Four lamps stand in a row on a toy buggy's roof. Their front housing exists; this part closes it from behind and hides the wiring.

Datum: the car's centre, x forward, z up from the floor (mm).

- The front housing ends in a flat plane at x = 24. Its lamps are 19.2 mm across, at y = ±10 and ±30, z = 147, joined by a bar 11.2 mm high. Legs run down to the roof at z = 132.5: one 10 mm wide under each outer lamp, and one 30 mm wide under the middle two.
- Four loose lenses have round flanges 16.8 mm across, cut by a flat on each side to a width of 15.2 mm. They lie flush with that plane and must be kept in.
- An LED strip, 70 × 8 × 1 mm, has its rear face at x = 20. It has 2.6 mm holes at y = ±20, in line with screw posts of the front housing.
- The lead leaves through the roof at x = 19.8, y = 10, in a grommet 7.4 mm across and 0.8 mm high.
- The lamps touch the ground first in a rollover.

This is a cover that also has to clamp three things: the lenses, the strip and itself. One ABS moulding does it, with a 1.3 mm wall and everything open toward the seam at x = 24, so a single core forms the inside.

Each lamp's back is a rounded pod. Its rim has an inner radius of 8.0 mm and so overlaps the 8.4 mm radius of the lens flange above and below, though not at its flats. The lens is trapped without glue.

Two bosses, 4.6 mm across, reach forward to x = 20 and press on the strip. Screws pass through them and the strip into the front's posts, so two screws hold all the layers.

The pods are joined by a hollow channel, and hollow legs run down to the roof. The leg at y = 10 stands over the lead's hole and hides the wires. A notch at its foot, 7.8 mm wide and 3 mm high, clears the grommet.

The part in CadQuery (millimetres):

```python
"""Lamp back."""

from math import radians, tan
import cadquery as cq

DRAFT = 1
SMALL_CLEAR = 2.6
ROOF_TOP = 132.5
LAMP_Y = (-30, -10, 10, 30)
LAMP_Z = 147
LAMP_SEAM = 24
LAMP_R = 9.6
STRIP_X = 20
STRIP_SCREW_Y = (20, -20)
LAMP_BACK = 17.5
LAMP_LEAD = (19.8, 10)


def pad(y0, y1, z0, z1, x0, x1):
    """The rectangle in (y, z) at x0, extruded back to x1 with draft."""
    return (
        cq.Workplane("ZY", origin=(x0, (y0 + y1) / 2, (z0 + z1) / 2))
        .rect(z1 - z0, y1 - y0)
        .extrude(x0 - x1, taper=DRAFT)
    )


def lamp_pod(y, depth):
    return (
        cq.Workplane("YX", origin=(LAMP_SEAM, y, LAMP_Z))
        .moveTo(LAMP_R - 0.3 - depth, 0)
        .threePointArc((7.3 - depth * 0.9, -7.6 + depth * 0.4), (2.6 - depth * 0.3, -12.6 + depth))
        .lineTo(0, -12.6 + depth)
        .lineTo(0, 1)
        .lineTo(LAMP_R - 0.3 - depth, 1)
        .close()
        .revolve(360, (0, 0), (0, 1))
    )


def lamp_back_form(depth):
    form = pad(
        -30 + depth, 30 - depth, LAMP_Z - 5.6 + depth, LAMP_Z + 5.6 - depth, LAMP_SEAM + 1, LAMP_BACK + depth
    )
    for y in LAMP_Y:
        form = form.union(lamp_pod(y, depth))
    for y in LAMP_Y:
        form = form.union(
            pad(y - 5 + depth, y + 5 - depth, ROOF_TOP + depth, LAMP_Z - 1 - depth, LAMP_SEAM + 1, 14.5 + depth)
        )
    return form


def lamp_lead_notch():
    return pad(LAMP_LEAD[1] - 3.9, LAMP_LEAD[1] + 3.9, ROOF_TOP - 1, ROOF_TOP + 3, LAMP_SEAM + 1, 15.9)


back = lamp_back_form(0).cut(lamp_back_form(1.3)).cut(lamp_lead_notch())
back = back.cut(cq.Workplane("YZ", origin=(LAMP_SEAM, 0, LAMP_Z)).rect(100, 60).extrude(5))

post_length = STRIP_X - (LAMP_BACK + 1)
for y in STRIP_SCREW_Y:
    post = cq.Solid.makeCone(
        4.6 / 2,
        4.6 / 2 + post_length * tan(radians(DRAFT)),
        post_length,
        cq.Vector(STRIP_X, y, LAMP_Z),
        cq.Vector(-1, 0, 0),
    )
    back = back.union(cq.Workplane(obj=post))

back = back.cut(
    cq.Workplane("YZ", origin=(LAMP_BACK - 1, 0, LAMP_Z))
    .pushPoints([(y, 0) for y in STRIP_SCREW_Y])
    .circle(SMALL_CLEAR / 2)
    .extrude(LAMP_SEAM - (LAMP_BACK - 1))
)

result = back
```
